The equipment tray sits on top of two round cross tubes, 40 mm outside with a 1.5 mm wall, and is held by M6 bolts that come up from below, straight through the tube. Tightened to about 6 kN, a bolt would flatten the tube. Design the piece that prevents it.

The bolt heads are 10 mm across flats. The hole in the tube's underside is still open and may be up to 12 mm; the one in the top wall stays at 6.6 mm. It is damp in there, and nobody will ever inspect it. There are four bolts per machine, 600 a year.

A sleeve round the bolt can carry the clamp force past the hollow part of the tube. It goes in through the underside and stops against the inside of the top wall, so the bolt squeezes only that wall and what lies on it.

An outside diameter of 10 mm matches the bolt head, which then bears on the sleeve's end. With a 1.5 mm wall the bore is 7 mm, enough for M6. The section is 40 mm², so 6 kN gives 150 MPa, below the 205 MPa of stainless 304.

The length needs care because the top wall is curved. The sleeve's rim first touches it at two spots 5 mm off centre, where it beds in, at √(18.5² − 5²) = 17.8 mm above the tube's axis. Adding 20 mm down to the underside gives 37.8 mm, which brings the lower end level with the tube.

It is sawn from stock tube and tumbled to remove burrs. Stainless needs no plating inside the bore.

The part in build123d (millimetres):

```python
"""Tube sleeve."""

from functools import cache
from build123d import *

TUBE_D = 40
TUBE_WALL = 1.5
CRUSH_D, CRUSH_WALL = 10, 1.5  # sleeves that carry a bolt's load across a tube
UP = (Align.CENTER, Align.CENTER, Align.MIN)


def crush_length(d, wall):
    """From a tube's outside, through the wider hole, to where the sleeve meets the far wall."""
    return d / 2 + ((d / 2 - wall) ** 2 - (CRUSH_D / 2) ** 2) ** 0.5


def crush_sleeve(length):
    with BuildPart() as sleeve:
        Cylinder(CRUSH_D / 2, length, align=UP)
        Hole(CRUSH_D / 2 - CRUSH_WALL)
    return sleeve.part


TUBE_SLEEVE_L = crush_length(TUBE_D, TUBE_WALL)


@cache
def make_tube_sleeve():
    return crush_sleeve(TUBE_SLEEVE_L)


result = make_tube_sleeve()
```
